- Sits on a 6 mm steel shaft and passes its force to two coil springs, one on either side, inside a tube of 17.5 mm bore.
- Datum: the middle of the part, where a 2 mm pin, 14 mm long, goes across through the shaft.
- Springs: 16 mm outside, 12.8 mm inside. Their near ends press at 3.5 mm from the datum on both sides.
- A rubber ring on the shaft, 11 mm across and 8 mm long, lies against each end of the part.
- Fixed stops stand 53.7 mm from the datum on both sides. The rings must meet them after exactly 20 mm of travel.
- Load: up to 120 N either way, with constant small movements.
- The coils must not buckle or rub on the shaft.
- Eight a year.

The stops set the length. 53.7 mm less 20 mm of travel and 8 mm of rubber leaves 25.7 mm on each side, so the spool is 51.4 mm long.

Its sleeve is 12 mm across, 0.4 mm clear of the coils all round. It guides them over that length and keeps them off the shaft. In the middle a collar, 16 mm across and 7 mm wide, takes both springs over their full wire width and still clears the tube by 0.75 mm.

The cross pin goes through the collar, where the metal is thickest. It carries 120 N in double shear at 19 MPa, and it presses on the aluminium with about 8 MPa. The hole is reamed to 1.98 mm for a press fit, and the 14 mm pin stays below the collar's surface.

I turn it from 6061 aluminium, from both ends, with a 6.1 mm bore that slides over the shaft.

CAD program (CadQuery, mm):

```python
"""Spool."""

import cadquery as cq

PRESS = 0.02
PIN_D = 6
ROD_SPIGOT_L = 28
TUBE_L = 158
TUBE_LIP = 2
GUIDE_L = 19
SPRING_TRAVEL = 20
COLLAR_D = 16
COLLAR_L = 7
SLEEVE_D = 12
CROSS_PIN_D = 2
BUFFER_L = 8
WASHER_T = 1.6
SPRING_FLOOR = TUBE_L - GUIDE_L - TUBE_LIP
SPRING_ROOM = SPRING_FLOOR - ROD_SPIGOT_L - WASHER_T
SPOOL_L = SPRING_ROOM - 2 * (SPRING_TRAVEL + BUFFER_L)
RUNNING_BORE = PIN_D + 0.1

collar = cq.Workplane("XY").circle(COLLAR_D / 2).extrude(COLLAR_L / 2, both=True)
cross_pin = cq.Workplane("XZ").circle((CROSS_PIN_D - PRESS) / 2).extrude(COLLAR_D, both=True)

spool = (
    cq.Workplane("XY")
    .circle(SLEEVE_D / 2)
    .extrude(SPOOL_L / 2, both=True)
    .edges("%CIRCLE")
    .chamfer(0.5)
    .union(collar)
    .faces(">Z")
    .workplane(origin=(0, 0, 0))
    .hole(RUNNING_BORE)
    .cut(cross_pin)
)

result = spool
```
